- Holds one side of a cylinder's base pin on a rake's beam. Two lugs carry each cylinder.
- Datum: x forward, z up from the floor.
- Pin: 24.9 mm, at (−41, 157); its hole must line up with the partner's.
- Pin retainer: one M10 bolt at (−2, 144).
- Beam: 60 mm square tube on its corner, corner radius 12, centre (58, 180). The lug goes on from the beam's end.
- The beam's lower front face also carries a 6 mm plate, centred 3 mm below the face's middle, with welds on both sides.
- Room: stay behind the tines' front edge, x = 95 at z = 224 and 109 at z = 180.
- Load: 19.6 kN, nearly straight down.
- Number: 2,000 a year, for outdoor work.

The pin hangs 102 mm from the beam's axis, so the lug must pass on a bending moment as well as a push. It is a teardrop of 10 mm S355, radius 29 about the pin and 56 about the beam. At the beam's rear corner it is about 94 mm deep: 19.6 kN × 62 mm / (10 × 94²/6) ≈ 83 MPa.

A plate butted to one face would leave all of this to one weld. This one grips three faces and hooks round the bottom corner. The hook stops 8 mm short of the plate on the lower front face, which leaves room for that plate's weld. The front is cut off at x = 93, behind the tines' edge.

It is laser cut, with the pin hole left small and reamed to 25 mm through both lugs after welding. The bolt hole is 11 mm.

The part in CadQuery (millimetres):

```python
"""Lug. Slid onto the beam: it grips three faces and hooks round the bottom corner.

Drawn flat: y here is the brief's z, and z runs through the plate from its middle.
"""

from math import acos, atan2, cos, degrees, dist, radians, sin
import cadquery as cq

PLATE = 10
FIT_UP = 1  # a seat is this much larger than its tube, which lies against one side; the weld fills the rest
BASE_PIN = (-41, 157)
PIN_HOLE = 25
KEEPER_ARM = 41
KEEPER_TURN = -18
BOLT_HOLE = 11
TUBE = 60
TUBE_TURN = 45
SEAT_R = 11.5
BEAM = (58, 180)
LUG_R = 29
LUG_ROOT_R, LUG_FRONT, LUG_HOOK = 56, 93, 14  # round the beam


def polar(centre, radius, angle):
    return (centre[0] + radius * cos(radians(angle)), centre[1] + radius * sin(radians(angle)))


def tube_seat(centre):
    """The tube bears on two faces; the play lies in front of it."""
    return (
        cq.Workplane("XY")
        .box(TUBE + FIT_UP, TUBE + FIT_UP, PLATE)
        .edges("|Z")
        .fillet(SEAT_R)
        .rotate((0, 0, 0), (0, 0, 1), TUBE_TURN)
        .translate((centre[0] + FIT_UP * cos(radians(TUBE_TURN)), centre[1], 0))
    )


def teardrop(r1, r2, span):
    """Two circles along x, joined by their tangents."""
    a = degrees(acos((r1 - r2) / span))
    return (
        cq.Workplane("XY")
        .moveTo(*polar((0, 0), r1, a))
        .threePointArc((-r1, 0), polar((0, 0), r1, -a))
        .lineTo(*polar((span, 0), r2, -a))
        .threePointArc((span + r2, 0), polar((span, 0), r2, a))
        .close()
        .extrude(PLATE / 2, both=True)
    )


span = dist(BASE_PIN, BEAM)
aim = degrees(atan2(BEAM[1] - BASE_PIN[1], BEAM[0] - BASE_PIN[0]))

front = (
    cq.Workplane("XY")
    .box(LUG_ROOT_R, 2 * LUG_ROOT_R, PLATE, centered=(False, True, True))
    .translate((LUG_FRONT, BEAM[1], 0))
)
hook = polar(BEAM, LUG_HOOK, TUBE_TURN + 180)
mouth = (  # open for the plate on the beam's lower front face
    cq.Workplane("XY")
    .box(TUBE, TUBE / 2 + LUG_HOOK, PLATE, centered=(False, False, True))
    .rotate((0, 0, 0), (0, 0, 1), TUBE_TURN - 90)
    .translate((hook[0], hook[1], 0))
)
pin_hole = cq.Workplane("XY").moveTo(*BASE_PIN).circle(PIN_HOLE / 2).extrude(PLATE / 2, both=True)
bolt_hole = (
    cq.Workplane("XY")
    .moveTo(*polar(BASE_PIN, KEEPER_ARM, KEEPER_TURN))
    .circle(BOLT_HOLE / 2)
    .extrude(PLATE / 2, both=True)
)

lug = (
    teardrop(LUG_R, LUG_ROOT_R, span)
    .rotate((0, 0, 0), (0, 0, 1), aim)
    .translate((BASE_PIN[0], BASE_PIN[1], 0))
    .cut(front)
    .cut(tube_seat(BEAM))
    .cut(mouth)
    .cut(pin_hole)
    .cut(bolt_hole)
)

result = lug
```
